A toy quadcopter's battery bay is open at one end, and this part shuts it. A child must need a tool to open it, and the screw must stay with the part.

Measure from the floor (z) and the centre axis (x, y). The bay ends at x = 13.1, is 23.3 mm wide outside with 1 mm walls, and runs from z = 5.2 to the deck at 18.1. Its floor has two T-shaped notches at y = ±6: heads 1.6 x 5.4 mm from x = 8.7, necks 3 mm wide. The deck, 0.8 mm thick, has slots of 1.2 x 3 mm at (15.6, ±6.6). The part can only come up from below.

The screw, 1.4 x 6 mm, has a 0.95 mm waist for 2.2 mm under its head, and enters a boss at (18.4, 3), underside z = 18.1. Leads inside reach x = 14.9. The 6.1 g cell ends at x = 8.5; its protection board overhangs from z = 7.9 up. In a 1 m fall it brings 0.06 J.

Quantity: 200,000 a year.

If the screw alone held this door, a falling cell would load a 1.4 mm thread. So the shape takes the load. Two T-hooks at the foot rise into the floor's notches, and two pegs, 2.6 mm wide and 1.2 mm high, enter the deck's slots. Together they stop every push and pull along x, and the screw only keeps the door from dropping.

The hooks' heads stand up to z = 7.6. That stops the cell itself and passes under its protection board. Their tapered sides lead them into the notches.

The door reaches x = 16.1 with a 1 mm wall, so the leads just fit. A lug 2 mm thick carries the screw. Its hole is 1.15 mm: the thread is driven through once, then the 0.95 mm waist turns freely and the screw can't fall out.

PP suits the thin hooks, which may flex but shouldn't snap. Everything draws up or down, so the mould has no slides.

CAD program (CadQuery, mm):

```python
"""Battery door. It slides up from below: hooks at its foot and pegs at its top take every push and pull, and the screw only keeps it up."""

import math
import cadquery as cq

BOX_WALL = 1
DRAFT = 1
SHUT_DRAFT = 3  # where the mould's halves close on each other
LEAD_IN = 0.3
DECK_Z = 18.1
BOX_Z = 5.2
BOX_W = 23.3
BOX_RIGHT = 13.1
BOX_EDGE_R = 0.9
DOOR_GAP = 0.1
MOUTH_FLARE = (1.2, 30)  # inside the open ends of box and door: length, angle
DOOR_RIGHT = 16.1
DOOR_HOOK_Y = 6  # two T-shaped hooks lie in notches of the floor
DOOR_HOOK = (8.8, 1.4, 5.2, 2.4)  # its head: x, length, width, height
DOOR_NECK_W = 2.8
DOOR_PEG = (6.6, 2.6, 1.2)  # two pegs stand in slots of the deck: y, width, height
DOOR_LUG_T = 2
EAR_W = 4
DOOR_SCREW = (18.4, 3)
CAPTIVE_D = 1.15  # the hole in the door's lug, through which its thread is driven once
CELL_Z = BOX_Z + BOX_WALL


def lean(height, angle=DRAFT):
    return height * math.tan(math.radians(angle))


DOOR_PEGS = [(DOOR_RIGHT - BOX_WALL / 2, s * DOOR_PEG[0]) for s in (-1, 1)]


def flared_mouth(end, way, reach):
    """The room in an open end of the battery bay, and as far as reach beyond it; the side walls' inner edges lean apart toward the deck."""
    length, angle = MOUTH_FLARE
    foot = BOX_W / 2 - BOX_WALL - lean(DECK_Z - CELL_Z) + 0.05
    plans = []
    for z in (CELL_Z, DECK_Z):
        x, spread = end - way * lean(DECK_Z - z), lean(z - CELL_Z, SHUT_DRAFT)
        side = [(x - way * length, foot + spread - lean(length, angle)), (x, foot + spread), (end + way * (reach + spread), foot + spread)]
        outline = [(u, -v) for u, v in side] + side[::-1]
        plans.append(cq.Wire.makePolygon([cq.Vector(u, v, z) for u, v in outline], close=True))
    return cq.Workplane(obj=cq.Solid.makeLoft(plans, True))


def door_hooks():
    """The two T-shaped hooks at the door's foot."""
    x, length, width, _ = DOOR_HOOK
    spots = [(x, s * DOOR_HOOK_Y) for s in (-1, 1)]
    return (
        cq.Workplane("XY", origin=(0, 0, BOX_Z))
        .pushPoints(spots)
        .rect(length, width, centered=(False, True))
        .extrude(BOX_WALL)
        .pushPoints(spots)
        .rect(BOX_RIGHT + BOX_WALL - x, DOOR_NECK_W, centered=(False, True))
        .extrude(BOX_WALL)
    )


def door_block(left, right, width, bottom, corner_r):
    """A drafted block that hangs from the deck, rounded at its outer corners."""

    def plan(inset):
        return (
            cq.Sketch()
            .push([((left + right) / 2, 0)])
            .rect(right - left - 2 * inset, width - 2 * inset)
            .reset()
            .vertices(">X")
            .fillet(corner_r - inset)
            .reset()
        )

    depth = DECK_Z - bottom
    foot = plan(lean(depth)).moved(cq.Location(cq.Vector(0, 0, -depth)))
    return cq.Workplane("XY", origin=(0, 0, DECK_Z)).placeSketch(plan(0), foot).loft(ruled=True)


def door_room():
    """The door's hollow, and the room over its hooks."""
    hollow = door_block(BOX_RIGHT, DOOR_RIGHT - BOX_WALL, BOX_W - 2 * BOX_WALL, CELL_Z, 0.6)
    return hollow.union(flared_mouth(BOX_RIGHT + DOOR_GAP, -1, BOX_RIGHT - DOOR_HOOK[0] + 2))


x, length, width, height = DOOR_HOOK

door = door_block(BOX_RIGHT + DOOR_GAP, DOOR_RIGHT, BOX_W, BOX_Z, 1.2)
door = door.faces("<Z").edges("not <X").fillet(BOX_EDGE_R)

# lug for its screw
lug = (
    cq.Workplane("XY", origin=(0, 0, DECK_Z))
    .moveTo(*DOOR_SCREW)
    .circle(EAR_W / 2)
    .extrude(-DOOR_LUG_T)
    .moveTo(DOOR_RIGHT - 0.5, DOOR_SCREW[1])
    .rect(DOOR_SCREW[0] - DOOR_RIGHT + 0.5, EAR_W, centered=(False, True))
    .extrude(-DOOR_LUG_T)
    .moveTo(*DOOR_SCREW)
    .circle(CAPTIVE_D / 2)
    .cutBlind(-DOOR_LUG_T)
)

# the hooks' heads rise as lead-ins, and stop the cell
heads = (
    cq.Workplane("XY", origin=(0, 0, CELL_Z))
    .pushPoints([(x + length / 2, s * DOOR_HOOK_Y) for s in (-1, 1)])
    .rect(length, width)
    .extrude(height - BOX_WALL, taper=8)
)

pegs = (
    cq.Workplane("XY", origin=(0, 0, DECK_Z))
    .pushPoints(DOOR_PEGS)
    .rect(BOX_WALL, DOOR_PEG[1])
    .extrude(DOOR_PEG[2])
)

door = door.union(lug).cut(door_room()).union(door_hooks()).union(heads).union(pegs)
door = door.faces(">Z").edges().chamfer(LEAD_IN)

result = door
```
